A roller presses on the back of a pool robot's drive track to keep it taut. This part carries the roller on the hull's side and sets the tension.

Distances run outward from the hull's face.

- Roller: bore 14.2 mm, from 5.8 to 44.7 mm; it turns freely in water.
- Hull: a flat round land, 29 mm across, with a 5.5 mm hole. An M5 thread in a steel plate begins 6 mm behind the face.
- Adjustment: the roller must shift 2 mm toward the track, be set from outside with common tools, and then stay put.
- Load: the track bends 100° round the roller. With 132 N of pull on top of 45 N of preload that gives 2 × 177 × sin 50° = 271 N.
- A cover leaves 70 mm of room.
- The roller must come off without loosening the setting.
- Chlorinated or salted water.
- 10,000 a year.

An eccentric sets the tension with no extra pieces. The bolt's 5.5 mm hole runs 1 mm off the axis, so half a turn moves the roller 2 mm, and the same M5 bolt then clamps it.

The foot is 24 mm across and 5.5 thick, to spread the clamp on the hull. The post is 14 mm. At its root 271 N × 19.8 mm = 5.4 N·m on about 260 mm³ gives 21 MPa; stiffness and the off-centre hole set the diameter, not strength.

A groove 12 mm in diameter and 1.35 wide, at 45 mm, takes a standard E-clip, so the roller comes off while the bolt stays tight. It leaves 2.25 mm of wall beside the hole. Beyond it two flats, 12 mm apart, take a spanner.

All but the flats and the hole is round, so it is turned from 316 bar, which resists pool water.

The model, in CadQuery:

```python
"""Tension post. An eccentric: a spanner on its end turns it about its bolt until the track is taut, and the bolt clamps it there.
z counts outward from the robot's middle plane, so the hull's face lies at z = 183 (POST_X)."""

import cadquery as cq

CLEAR = {2.9: 3.2, 3.5: 4, 4: 4.5, 4.2: 4.6, 5: 5.5, 6: 6.6}
POST_D, POST_X, POST_FOOT_X, POST_END, POST_FOOT_D = 14, 183, 188.5, 228, 24
THROW = 1  # how far the bolt's hole lies off the axis; half a turn takes up 3 mm of track
POST_FLATS, POST_FLATS_X, POST_TIP = 12, 231.5, 239  # a post's end, for a 12 mm spanner
POST_GROOVE_D, POST_GROOVE_W = 12, 1.35  # for an E-clip DIN 6799 12


def two_flats(across, z0, z1):
    depth = 12 - across / 2
    y = across / 2 + depth / 2
    return cq.Workplane("XY", origin=(0, 0, z0)).pushPoints([(0, -y), (0, y)]).rect(24, depth).extrude(z1 - z0)


TENSION_POST = [(POST_D / 2 - 0.5, POST_TIP), (POST_D / 2, POST_TIP - 0.5), (POST_D / 2, POST_FOOT_X), (POST_FOOT_D / 2, POST_FOOT_X),
                (POST_FOOT_D / 2, POST_X + 0.5), (POST_FOOT_D / 2 - 0.5, POST_X)]

post = cq.Workplane("XZ").polyline([(0, POST_TIP), *TENSION_POST, (0, POST_X)]).close().revolve(360, (0, 0, 0), (0, 1, 0))
groove = cq.Workplane("XY", origin=(0, 0, POST_END)).circle(POST_D).circle(POST_GROOVE_D / 2).extrude(POST_GROOVE_W)
bolt_hole = cq.Workplane("XY", origin=(-THROW, 0, POST_X)).circle(CLEAR[5] / 2).extrude(POST_TIP - POST_X)

result = post.cut(groove).cut(bolt_hole).cut(two_flats(POST_FLATS, POST_FLATS_X, POST_TIP))
```
